- Two are needed a year, one for each driven wheel of an indoor robot.
- Job: keep a pair of 6203 bearings from leaving their housing when the tyre is pushed sideways.
- Housing: end face 69.85 × 68.9 mm, with a 40 mm bore within 0.5 mm of its middle and, round the bore, four M4 threads on a 42 mm square. The outer bearing ends 0.2 mm below that face.
- Through the middle passes a turning shaft collar, 22 mm in diameter; the bearing's inner ring is 24.4 mm across.
- A wheel hub, 66 mm across, turns 7 mm from the housing's face. Everything, screw heads included, must stay short of it.
- Axial load: up to 220 N, from a tyre that carries 270 N and slides sideways.

The 7 mm in front of the housing rules out a thick cover. A flat plate of 1.9 mm mild steel with M4 button heads, 2.2 mm high, takes 4.1 mm and leaves 2.9 mm to the turning hub.

The opening is 34 mm. It covers 3 mm of the outer ring all round, yet stays 4.8 mm clear of the inner ring and 6 mm clear of the collar. The 220 N spread over four screws at 55 N each. The plate doesn't clamp the bearings: the 0.2 mm stays as end play, so they aren't preloaded when the screws are tightened.

The outline is 56 mm square with 7 mm corner radii, centred on the screw holes, and lies well within the housing's face. It is laser-cut with all its holes, tumbled so that no burr lies against the bearing, and zinc-plated.

The part in FreeCAD (millimetres):

```python
"""Bearing retainer."""

import FreeCAD as App
import Part
from FreeCAD import Vector

SKIN = 1.9
CLEAR = {3: 3.4, 4: 4.5, 5: 5.5, 6: 6.6, 8: 9}  # clearance holes
LIP_D = 34
RETAINER_W = 56
RETAINER_PITCH = 42


def both(size):
    return size, -size


def corners(width, length):
    return [(x, y) for x in both(width / 2) for y in both(length / 2)]


plate = Part.makeBox(
    RETAINER_W, RETAINER_W, SKIN, Vector(-RETAINER_W / 2, -RETAINER_W / 2, 0)
)
upright = [
    e
    for e in plate.Edges
    if abs(e.Vertexes[0].Z - e.Vertexes[-1].Z) > SKIN / 2
]
plate = plate.makeFillet((RETAINER_W - RETAINER_PITCH) / 2, upright)

holes = [Part.makeCylinder(LIP_D / 2, SKIN)]
for x, y in corners(RETAINER_PITCH, RETAINER_PITCH):
    holes.append(Part.makeCylinder(CLEAR[4] / 2, SKIN, Vector(x, y, 0)))
retainer = plate.cut(holes)

result = retainer
Part.show(result)
```
